- Locks a drone's folding arm open; released with a gloved hand.
- Datum: the lever's pivot, a 6 mm upright pin; x out along the arm, y away from it.
- It swings between two rails 20.8 mm apart on the arm's root.
- It must hold a 10 mm upright pin, fixed to the frame, at (-59, -5) mm.
- A 12 mm spring at x = 36 pushes it outward with 46 N shut and 73 N open.
- The arm's tube has its surface at y = -11.
- Under the lever the arm's root has a flat at y = -7, from x = -52 to 45. The spring stands in a recess there, at y = -8.5.
- A magnetic switch in the frame, at (-70.5, -7), looks up at the lever's lower face from 1.5 mm away. It must respond only when the lock is shut.
- Load: the motor's 33 N m turns the arm toward folding, and pulls the lever with 940 N.
- Used on left- and right-hand arms; 1,600 a year; wet and muddy.

The pull must not open the latch. I set the hook's face square to the line from pivot to pin, so 940 N gives no turning force. The face reaches 6 mm past the pin's centre and ends in a 20 degree ramp, which draws the arm home as the lever closes.

Over the pin the arm of the hook is about 14 mm deep and 20 mm high. Pull and bending together give some 21 MPa, little for cast A356. Investment casting forms the hook, the spring's pocket and the tapering handle in one piece.

The handle runs 162 mm out from the pivot and stands 22 mm off the tube. The hand presses it toward the tube, which closes this gap to almost nothing at the tip, so the palm goes on the handle's back and no finger under it. Near the tip the spring asks for only 11 to 17 N. An M5 thread near its end takes a stop screw that meets the tube after 7.8 degrees. A magnet goes into the hook, with a pocket in both faces, so one casting serves both hands.

CAD program (CadQuery, mm):

```python
"""Latch lever. The origin is the arm's hinge pin, at half the lever's height; the brief's datum, the lever's pivot, lies at (10, 36)."""

import math
import cadquery as cq

CATCH, CATCH_D = (-49, 31), 10
LEVER_PIVOT, LEVER_PIN, LEVER_HALF, LEVER_TIP_HALF = (10, 36), 6, 10, 6
LEVER_HOOK, LEVER_CROWN, LEVER_BACK, LEVER_TAIL, LEVER_UNDER, LEVER_TAPER = -67, 49, 54, 172, 47, 70
LEVER_SCREW = 163
LEVER_NOSE = 15  # the round of the hook's back
LEVER_KNEE, LEVER_LIP, LEVER_RAMP = 25, 21, 20  # the hook's face ends 6 past the catch pin's centre, in a ramp that draws the arm home
SPRING_X = 46
SPRING_D = 12
SPRING_UNDER, SPRING_SEATS = 40, (27.5, 50)
LOCK_AT = (-60.5, 29)


def tan(a): return math.tan(math.radians(a))


def outline(points):
    """A closed sketch through these corners, each (x, y) or (x, y, its own radius)."""
    corners = [p[:2] for p in points]
    sketch = cq.Sketch().polygon([*corners, corners[0]])
    for x, y, r in (p for p in points if len(p) == 3):
        sketch = sketch.reset().vertices(cq.selectors.NearestToPointSelector((x, y, 0))).fillet(r)
    return sketch.reset()


MAGNET = (6, 2)


def spring_pocket():
    return cq.Workplane("XZ", origin=(SPRING_X, SPRING_SEATS[1], 0)).circle(SPRING_D / 2 + 0.75).extrude(60)


def magnet_pocket():
    r, floor = (MAGNET[0] + 0.1) / 2, LEVER_HALF - MAGNET[1]
    return (
        cq.Workplane("XZ", origin=(*LOCK_AT, 0))
        .polyline([(0, LEVER_HALF + 0.5), (r, LEVER_HALF + 0.5), (r, floor), (0, floor - r / tan(59))])
        .close()
        .revolve(360, (0, 0), (0, 1))
    )


def lever_casting():
    (px, py), (cx, cy), r = LEVER_PIVOT, CATCH, CATCH_D / 2
    slope = (py - cy) / (px - cx)  # the hook's face stands square to the line from pivot to catch pin, so that the load can't lift it

    def face(y):
        return cx - (r + 0.03) * math.hypot(1, slope) + (cy - y) * slope

    lip = face(LEVER_KNEE) - (LEVER_KNEE - LEVER_LIP) * tan(LEVER_RAMP)
    plan = [(lip, LEVER_LIP, 0.5), (face(LEVER_KNEE), LEVER_KNEE), (face(cy + r), cy + r, 3), (px - 14, cy + r, 4), (px - 6, py - 6.4, 4), (px + 2, py - 6.4, 4), (px + 21, SPRING_UNDER, 4), (SPRING_X + 18, SPRING_UNDER, 20), (LEVER_TAPER + 35, LEVER_UNDER, 20),
            (LEVER_TAIL, LEVER_UNDER, 1), (LEVER_TAIL, LEVER_BACK, 3), (px + 25, LEVER_BACK, 40), (LEVER_HOOK, LEVER_CROWN, LEVER_NOSE), (LEVER_HOOK, LEVER_KNEE + 1, 3), (LEVER_HOOK + 6, LEVER_LIP, 2)]
    width = [(LEVER_HOOK - 1, LEVER_HALF), (LEVER_TAPER, LEVER_HALF), (LEVER_TAPER + 40, LEVER_TIP_HALF), (LEVER_TAIL + 1, LEVER_TIP_HALF)]
    sides = cq.Workplane("XZ").polyline(width + [(x, -z) for x, z in width[::-1]]).close().extrude(100, both=True)
    return (
        cq.Workplane("XY")
        .placeSketch(outline(plan))
        .extrude(LEVER_HALF, both=True)
        .intersect(sides)
        .cut(spring_pocket())
    )


casting = lever_casting()
magnet = magnet_pocket()

result = (
    casting
    .copyWorkplane(cq.Workplane("XY", origin=(0, 0, LEVER_HALF)))
    .pushPoints([LEVER_PIVOT])
    .hole(LEVER_PIN + 0.05)
    .copyWorkplane(cq.Workplane("ZX", origin=(0, LEVER_BACK, 0)))
    .pushPoints([(0, LEVER_SCREW)])
    .hole(5)
    .cut(magnet)
    .cut(magnet.mirror("XY"))  # the magnet goes into the face that lies below
)
```
